A robot's plastic door leaf hangs on two steel hinge arms, one at its foot and one at its head, but only the head arm is driven. The part wanted here ties the arms together and carries the leaf. Each arm ends in an upright tab, 40 mm wide, with two M5 clearance holes 26 mm apart, centred on the tab; the two rows of holes are 216 mm apart in height.

Tabs and leaf both lie against the part's rear face. The leaf has eight bosses for 4.2 mm tapping screws, in four rows 60 mm apart centred between the arms, at 13 mm toward the free edge and 7 mm toward the hinge from the tabs' centre line. Its free edge is 195 mm from the hinge; when it is pushed there with 28 N at the foot, it should give no more than 2 mm. There are two such doors in each robot, left and right, so 4,000 pieces a year.

With the drive at the head only, a push at the foot twists this piece: 28 N × 195 mm = 5.5 N m over 216 mm. A flat aluminium bar of 40 × 8 mm twists by 0.44 degrees, which is 1.5 mm at the free edge. At 5 mm thick it would be nearly 6 mm, so the thickness comes from stiffness.

The width matches the arms' tabs. The bar is 236 mm long, 10 mm past the outer screws at each end. Four holes are tapped M5, as 8 mm holds a full thread and no nuts stand out toward the cargo. Eight plain 4.8 mm holes let the tapping screws through into the leaf.

All holes are symmetrical about mid-height, so the same bar, turned over, fits the opposite door. It is sawn from extruded flat and drilled in one jig.

The part in FreeCAD (millimetres):

```python
"""Lower stile."""

import FreeCAD as App
import Part
from FreeCAD import Vector

TAPPING_HOLE = 4.8  # clears a 4.2 tapping screw
PLATE_L = 474
FLOOR_Z = 261
FLOOR_T = 6
FLOOR_TOP = FLOOR_Z + FLOOR_T
MID_TOP, HEAD_TOP = 514, 872
LEVELS = MID_TOP, HEAD_TOP
ARM_T = 3
ARM_LIFT = 3
ARM_SCREW_H = 17
ARM_SCREW_YS = (102, 128)
STILE = (8, 40)
STILE_Y = sum(ARM_SCREW_YS) / 2
STILE_END = 10
LEAF_SCREW_YS = (102, 122)
RIB_PITCH = 30
FOOT_ARM_ZS = FLOOR_TOP + ARM_LIFT, MID_TOP + 21
HEAD_ARM_ZS = tuple(z + ARM_LIFT for z in LEVELS)
LEAF_RIBS = [
    [(foot + head + ARM_T) / 2 + (k - (count - 1) / 2) * RIB_PITCH for k in range(count)]
    for foot, head, count in zip(FOOT_ARM_ZS, HEAD_ARM_ZS, (7, 10))
]


def holes(piece, points, d):
    """Through holes in the piece that is being built."""
    return piece.cut([
        Part.makeCylinder(d / 2, PLATE_L, Vector(-PLATE_L / 2, y, z), Vector(1, 0, 0))
        for y, z in points
    ])


def stile_screws(level):
    """Where the two arms of a left leaf are screwed to its stile, as (y, z)."""
    heights = FOOT_ARM_ZS[level] + ARM_SCREW_H, HEAD_ARM_ZS[level] + ARM_T - ARM_SCREW_H
    return [(y, z) for z in heights for y in ARM_SCREW_YS]


def leaf_screws(level):
    """Where a left leaf is screwed to its stile, on four of its ribs, as (y, z)."""
    ribs = LEAF_RIBS[level]
    return [(y, z) for z in ribs[:: len(ribs) // 3] for y in LEAF_SCREW_YS]


def stile_ends(level):
    (_, foot), *_, (_, head) = stile_screws(level)
    return foot - STILE_END, head + STILE_END


level = 0

z0, z1 = stile_ends(level)
bar = Part.makeBox(*STILE, z1 - z0, Vector(-STILE[0] / 2, -STILE[1] / 2, 0))
for points, d in ((stile_screws(level), 5), (leaf_screws(level), TAPPING_HOLE)):
    bar = holes(bar, [(y - STILE_Y, z - z0) for y, z in points], d)

result = bar
Part.show(result)
```
